- Closes the rear end of a drone's lithium battery and carries its plug, electronics and handle.
- Datum: centre of the case's end face; x right and y up as seen from behind, z rearward.
- Case: 146 × 77.6 mm, M3 threads at (±69, ±35.2).
- Cells: a frame of 125 × 71 mm presses rearward at z = 8.5, with 600 N in a 20 g shock.
- Plug: centred at y = 54.2, flange's back at z = 10.5, screws at (±25.5, 52). Its lip, 59.4 mm wide, closes a slot in the top of the head's rim.
- Circuit board: rear face at z = 14, screws at (±42, 0). Button of 9 mm at (22, 15); five 3 mm lamps at y = 15, x = 9 to -23 in steps of 8.
- Handle: feet at z = 22, 2.9 mm tapping screws at (±53, ±4.5).
- Sprung catches, 10 mm wide at x = ±39, dip 1.5 mm below the case's top. Their front faces slope from z = 11 at the case's top to 11.8 at the tip.
- Door ribs: z = 22.5; 23.5 above y = 21.
- Must resist flame. 600 a year.

Beside lithium cells the plastic must put itself out, so I take PC-ABS V0. One moulding, parted at the case's face, gathers all the seats, which would otherwise need several brackets.

- **Rim:** as large as the case and 10.5 mm deep. Behind it the body steps in, and the step gives the catches an edge with 0.6 mm of play.
- **Inner shoulder:** at z = 8.5, where the cells' frame bears. The 600 N goes straight on through the head into the door's ribs, which stop it after 0.5 mm. The four case screws would carry it, at 150 N each, only if the case alone were held.
- **Screw wells:** floors 3 mm thick, with 4.5 mm holes for metal sleeves, so the plastic doesn't creep under the screws. Round wells would leave only 0.3 to 0.5 mm of the rim's top and bottom walls, which is too thin to mould. So each well is open at its full width of 6.2 mm through both outer sides of its corner, from its floor at z = 3 rearward; the boss round it, 1.2 mm thick at its thinnest, still shuts off the cells.
- **Tower:** 64 mm wide, reaching 24.4 mm above the case, to hold the plug at its height.
- **Bosses:** for board, plug and handle, each drafted by half a degree. The handle's have 2.45 mm cores for 2.9 mm screws.
- **Button and lamps:** in a field sunk by 0.5 mm.
- **Walls:** 2 mm, except at the screw wells. The deepest face is at z = 23, clear of the door's ribs.

CAD program (CadQuery, mm):

```python
"""Battery head. x and y are as in the brief; the case's end face, the brief's z = 0, lies at z = 158 here."""

import math
import cadquery as cq

LIMITER_D = 4.5
PACK_W = 146
PACK_H = 77.6
PACK_Z = 247
PACK_MID = PACK_Z + PACK_H / 2
PACK_HEAD_Y = 158
PACK_REAR = 180
PACK_TOP = 349
PACK_PORTS = [(sx * (PACK_W / 2 - 4), sz * (PACK_H / 2 - 3.6)) for sx in (1, -1) for sz in (1, -1)]
HANDLE_SCREWS = [(sx * 53, dz) for sx in (1, -1) for dz in (4.5, -4.5)]
PANEL_Y = 162
PANEL_T = 1.5


def tan(degrees):
    return math.tan(math.radians(degrees))


def symmetric(half):
    """The whole outline, anticlockwise, from its +x half."""
    return [*half, *((-x, y) for x, y in reversed(half))]


def inset(points, by):
    """An anticlockwise outline with each edge moved inward by one size."""
    lines = []
    for a, b in zip(points, [*points[1:], points[0]]):
        n = cq.Vector(a[1] - b[1], b[0] - a[0], 0).normalized()
        lines.append((n.x, n.y, n.x * a[0] + n.y * a[1] + by))
    return [((c * e - f * b) / (a * e - d * b), (a * f - d * c) / (a * e - d * b)) for (a, b, c), (d, e, f) in zip([lines[-1], *lines], lines)]


def facets(points, z0, z1, run, wall=0, radius=0, edge=0, below=0):
    """A faceted block from the outline at z0 to z1, each side running in by run. With wall: the room inside it.
    radius rounds the corners between sides, edge the rim at the top; below carries it on past z0."""
    high, way = abs(z1 - z0), math.copysign(1, z1 - z0)
    a, b = ([cq.Vector(x, y, z0 + way * h) for x, y in inset(points, run * h / high + wall * math.hypot(1, run / high))] for h in (-below, high - wall))
    sides = [[a[k - 1], a[k], b[k], b[k - 1]] for k in range(len(a))]
    faces = [cq.Face.makeFromWires(cq.Wire.makePolygon(corners, close=True)) for corners in (a, b, *sides)]
    block = cq.Workplane(obj=cq.Solid.makeSolid(cq.Shell.makeShell(faces)))
    if radius:
        block = block.edges("not #Z").fillet(radius)
    if edge:
        block = block.faces(">Z").edges().fillet(edge)
    return block.val()


def octagon(wide, high, corner):
    x, y = wide / 2, high / 2
    return symmetric([(x - corner, -y), (x, corner - y), (x, y - corner), (x - corner, y)])


def peg(at, d, z0, z1, draft=0):
    """A round boss or pin of diameter d at z0; it narrows toward z1 by draft."""
    foot, way, high = cq.Vector(*at, z0), cq.Vector(0, 0, math.copysign(1, z1 - z0)), abs(z1 - z0)
    if draft:
        return cq.Solid.makeCone(d / 2, d / 2 - high * tan(draft), high, foot, way)
    return cq.Solid.makeCylinder(d / 2, high, foot, way)


def rect(x0, x1, y0, y1):
    return [(x0, y0), (x1, y0), (x1, y1), (x0, y1)]


PACK_MEET = PANEL_Y + PANEL_T + 3
PACK_CORNER = 4
HEAD_FLOOR = 3
HEAD_WALL, HEAD_RIM, PLUG_SCREWS, GAUGE_Y = 2, PACK_MEET + 2, [(25.5, 52), (-25.5, 52)], 15
BMS_FACE, BMS_SCREWS = PACK_REAR - 8, [(42, 0), (-42, 0)]


def head_blocks(wall=0):
    soft = {} if wall else dict(radius=2.5, edge=0.8)
    top = PACK_TOP - PACK_MID
    return [facets(rect(-PACK_W / 2, PACK_W / 2, -PACK_H / 2, PACK_H / 2), PACK_HEAD_Y, HEAD_RIM, 0.2, wall, radius=0 if wall else PACK_CORNER),
            facets(octagon(PACK_W - 6, PACK_H - 9, 11), HEAD_RIM - 0.5, PACK_REAR, 9, wall, below=2 if wall else 0),
            facets(rect(-32, 32, 22, top), HEAD_RIM, PACK_REAR + 1, 0.5, wall, below=11 if wall else 0, **soft)]


def head_room():
    base, dome, plug = head_blocks(HEAD_WALL)
    return cq.Workplane(obj=base).union(dome).union(plug)


def screw_well(x, y):
    """Open through both outer sides of its corner: a round well would leave a wall of only 0.3 there."""
    plan = rect(*sorted((x - math.copysign(3.1, x), 2 * x)), *sorted((y - math.copysign(3.1, y), 2 * y)))
    return facets(plan, HEAD_RIM + 1, PACK_HEAD_Y + HEAD_FLOOR, 0.08, radius=3)


def head_holes():
    """What opens to the rear."""
    holes = [screw_well(*at) for at in PACK_PORTS] + [peg(at, LIMITER_D, PACK_HEAD_Y, PACK_HEAD_Y + 4) for at in PACK_PORTS]
    holes += [peg(at, 2.45, PACK_REAR, PACK_REAR - 8, 0.5) for at in HANDLE_SCREWS]
    holes += [peg((22, GAUGE_Y), 9.4, PACK_REAR - HEAD_WALL, PACK_REAR)] + [peg((9 - 8 * k, GAUGE_Y), 3.2, PACK_REAR - HEAD_WALL, PACK_REAR) for k in range(5)]
    holes += [facets(rect(-26, 26, 30, 58), PACK_REAR + 1.1, PACK_REAR + 0.4, 0.4)]
    holes += [facets(rect(-28, 28, GAUGE_Y - 6, GAUGE_Y + 6), PACK_REAR + 0.1, PACK_REAR - 0.5, 0.1, radius=5.5)]       # sunk field round button and gauge
    holes += [facets(rect(4 * k - 0.9, 4 * k + 0.9, -16, 6), PACK_REAR + 0.1, PACK_REAR - 0.6, 0.2) for k in range(-7, 8)]
    return cq.Workplane().newObject(holes)


def make_pack_head():
    base, dome, plug = head_blocks()
    part = cq.Workplane(obj=base).union(dome).union(plug).cut(head_room())
    for at in PACK_PORTS:
        part = part.union(cq.Workplane(obj=peg(at, 9.4, HEAD_RIM - 1, PACK_HEAD_Y, 0.5)).intersect(cq.Workplane(obj=base)))
    for at in HANDLE_SCREWS:
        part = part.union(peg(at, 5.8, PACK_REAR - 1, PACK_REAR - 9.5, 0.5))
    for at, start in [(at, HEAD_RIM) for at in PLUG_SCREWS] + [(at, BMS_FACE) for at in BMS_SCREWS]:
        part = part.union(peg(at, 4.8, PACK_REAR - 0.8, start, 0.5)).cut(peg(at, 1.8, start, start + 5.6))
    return part.cut(head_holes())


result = make_pack_head()
```
